- Backbone of a motorised prosthetic thumb.
- Datum: the lead screw's axis, with x = 0 under the base pivot; z toward the thumb's back.
- Base bracket: tongue 7.7 mm wide on a 3 mm pin at (0, 7). The thumb bends 35° on it. When open, its frame's back rests at (7.5, 7.5) on the bracket's M3 trim screw.
- Thumb tip: tongue 7.7 mm wide on a 3 mm pin at (73, 7.5).
- Nut: 7 mm high, 12 mm wide, 6 mm long, its corners rounded to 0.8 mm in side view; its middle travels from x = 7.5 to 15.3 and must not turn.
- Thrust bearing: 9 x 4 mm, from x = 20. Motor: 10 mm diameter, from x = 29.5 to 67.5, with a 2 mm plate across its front. The lead screw is 4 mm in diameter; an M2 set screw in its collar behind the bearing, at x = 25.7, is reached from the back.
- Flat links run along both sides, 6 mm from the middle plane.
- Covers: an M1.6 screw at (25.5, -5.3) and a peg at (47, 5.8) on each side.
- Load: 40 N on the thumb's end, 100 mm from the base pivot.
- 1,000 a year.

The links fix the width at 12 mm, and the motor needs 10 of it. That leaves 1 mm beside the motor, so the frame is strong 7075-T6, milled from the side with its bores in line.

A solid block surrounds bearing and motor up to x = 50. In front of it, two rails 7.08 mm apart guide the nut and stop it turning. A slot across the block takes the motor's plate.

Beyond the block, only an arm 2.3 mm thick runs on above the motor to the tip's joint. It is the weakest section: 40 N at 49 mm gives 1.95 N m on 12 x 2.3 mm, or at most 185 MPa, well under the alloy's yield. The motor's end stays open below it, so the motor slides in from there.

Each end is a fork with an 8 mm gap, 0.3 mm wider than the tongues. A 2.2 mm hole in the back leads to the set screw.

The part in build123d (millimetres):

```python
"""Thumb frame."""

import math
from collections import namedtuple
from functools import cache
from build123d import *

Hole = namedtuple("Hole", "at way d depth finish through sink", defaults=("drill", True, 0))
PITCH = {1.6: 0.35, 2: 0.4, 2.5: 0.45, 3: 0.5, 4: 0.7, 5: 0.8, 5.5: 0.5, 6: 0.5, 12: 1}
RUN = 0.04  # clearance of a running fit
PIVOT_D = 3
MOTOR_D = 10
PLATE_T = 2
THRUST_D, THRUST_W = 9, 4  # F4-9M thrust ball bearing
SCREW_D = 4
THUMB_PIVOT = (0, 7)
THUMB_JOINT = (73, 7.5)
THUMB_W = 12
THUMB_GAP = 8
THUMB_NUT_H = 7
THUMB_THRUST_X = 20
THUMB_MOTOR_X = 29.5
THUMB_BLOCK_END = 50
THUMB_TOP = 7.5
MOTOR_PLATE_H = 9.2
THUMB_COVER_SCREW = (25.5, -5.3)
THUMB_COVER_PEG = (47, 5.8)


def spot(frame, *point):
    return tuple((frame * Pos(*point)).position)


def way(frame, *direction):
    return tuple((frame * Pos(*direction)).position - frame.position)


def belt(*wheels):
    """The face inside a belt that runs anticlockwise round circles (x, y, r); a negative r is a hollow, none a corner."""
    wheels = [(Vector(w[0], w[1]), w[2] if len(w) > 2 else 0) for w in wheels]
    runs, edges = [], []
    for (a, ra), (b, rb) in zip(wheels, wheels[1:] + wheels[:1]):
        run = (b - a).normalized().rotate(Axis.Z, math.degrees(math.asin((ra - rb) / (b - a).length)))
        out = Vector(run.Y, -run.X)
        runs.append((a + out * ra, b + out * rb, run))
    for (start, end, run), (following, _, _) in zip(runs, runs[1:] + runs[:1]):
        edges.append(Edge.make_line(start, end))
        if (following - end).length > 1e-6:
            edges.append(Edge.make_tangent_arc(end, run, following))
    return Face(Wire(edges))


def window(x0, x1, y0, y1, r=0.0):
    return belt((x0 + r, y0 + r, r), (x1 - r, y0 + r, r), (x1 - r, y1 - r, r), (x0 + r, y1 - r, r))


def disc(centre, d):
    return Pos(*centre) * Face(Wire.make_circle(d / 2))


def across(sketch, y0, y1, mode=Mode.ADD, at=Location()):
    """Extrudes a side view (x, z) from y0 to y1."""
    return extrude(at * (Plane.XZ.offset(-y0) * sketch), y1 - y0, dir=way(at, 0, 1, 0), mode=mode)


def along(sketch, x0, x1, mode=Mode.ADD, at=Location()):
    """Extrudes an end view (y, z) from x0 to x1."""
    return extrude(at * (Plane.YZ.offset(x0) * sketch), x1 - x0, dir=way(at, 1, 0, 0), mode=mode)


def upright(sketch, z0, z1, mode=Mode.ADD, at=Location()):
    """Extrudes a plan (x, y) from z0 to z1."""
    return extrude(at * Pos(0, 0, z0) * sketch, z1 - z0, dir=way(at, 0, 0, 1), mode=mode)


def lathe(profile, mode=Mode.ADD, at=Location()):
    """Revolves corners (diameter, z) about Z."""
    outline = Face(Wire.make_polygon([spot(at, d / 2, 0, z) for d, z in profile]))
    return revolve(outline, Axis(at.position, way(at, 0, 0, 1)), mode=mode)


def pilot(hole):
    """Diameter and depth of the drill that a hole starts with."""
    if hole.finish == "tap":
        return round(hole.d - PITCH[hole.d], 2), hole.depth + (0 if hole.through else 2.5 * PITCH[hole.d])
    if hole.finish == "ream":
        return round(hole.d - (0.2 if hole.d > 3.5 else 0.1), 1), hole.depth + (0 if hole.through else 0.6)
    return hole.d, hole.depth


def drill(holes):
    for hole in holes:
        d, depth = pilot(hole)
        mouth = [(0, 0), (hole.sink, 0), (hole.d, (hole.sink - hole.d) / 2)] if hole.sink else [(0, 0), (hole.d, 0)]
        floor = [(0, depth)] if hole.through else [(d, hole.depth), (d, depth), (0, depth + 0.3 * d)]
        lathe(list(dict.fromkeys(mouth + [(hole.d, hole.depth)] + floor)), Mode.SUBTRACT, Plane(hole.at, z_dir=hole.way).location)


def cross_hole(point, d, half, finish="ream"):
    return Hole((point[0], half, point[1]), (0, -1, 0), d, 2 * half, finish)


THUMB_COLLAR_T = 3.4
COLLAR_SCREW_X = THUMB_THRUST_X + THRUST_W + THUMB_COLLAR_T / 2
THUMB_BORES = [(MOTOR_D, THUMB_MOTOR_X), (MOTOR_D - 0.2, THUMB_MOTOR_X - 0.6), (THRUST_D + 0.1, THUMB_THRUST_X), (SCREW_D + 0.3, THUMB_THRUST_X - 2)]
THUMB_FORKS = [(-10, 5), (THUMB_JOINT[0] - 5, 90)]
THUMB_FRAME_HOLES = [
    *[cross_hole(point, PIVOT_D, THUMB_W / 2) for point in (THUMB_PIVOT, THUMB_JOINT)],
    Hole((COLLAR_SCREW_X, 0, THUMB_TOP), (0, 0, -1), 2.2, 3.4),  # the way to the collar's set screw
    *[Hole((x, s * THUMB_W / 2, z), (0, -s, 0), d, depth, finish, False) for s in (1, -1) for (x, z), d, depth, finish in
      ((THUMB_COVER_SCREW, 1.6, 3, "tap"), (THUMB_COVER_PEG, 1.7, 2, "drill"))],
]


@cache
def thumb_frame_blank():
    """A block round motor and thrust bearing, two rails for the nut, and a fork at each end"""
    way_top = (THUMB_NUT_H + 2 * RUN) / 2
    with BuildPart() as frame:
        across(belt((6.5, -6), (20, -6), (23, -7), (31, -7), (34, -6), (THUMB_BLOCK_END, -6), (THUMB_BLOCK_END + 2.2, 3, -2.2), (69, 5.2), (THUMB_JOINT[0], THUMB_JOINT[1] + 0.3, 2.6), (66, THUMB_TOP),
                    (5, THUMB_TOP), (*THUMB_PIVOT, 3), (3, way_top), (17.3, way_top - 1.6, -1.6), (17.3, 1.6 - way_top, -1.6), (6.5, -way_top)), -THUMB_W / 2, THUMB_W / 2)
        for x0, x1 in THUMB_FORKS:
            upright(window(x0, x1, -THUMB_GAP / 2, THUMB_GAP / 2, 1.6), 0, 15, Mode.SUBTRACT)
    return frame.part


def motor_plate_slot():
    return belt(*((THUMB_MOTOR_X - PLATE_T / 2, s * MOTOR_PLATE_H / 2, PLATE_T / 2 + RUN) for s in (-1, 1)))


with BuildPart() as frame:
    add(thumb_frame_blank())
    for d, x in THUMB_BORES:
        along(disc((0, 0), d), x, THUMB_BLOCK_END + 5, Mode.SUBTRACT)
    across(motor_plate_slot(), -THUMB_W, THUMB_W, Mode.SUBTRACT)
    drill(THUMB_FRAME_HOLES)

result = frame.part
```
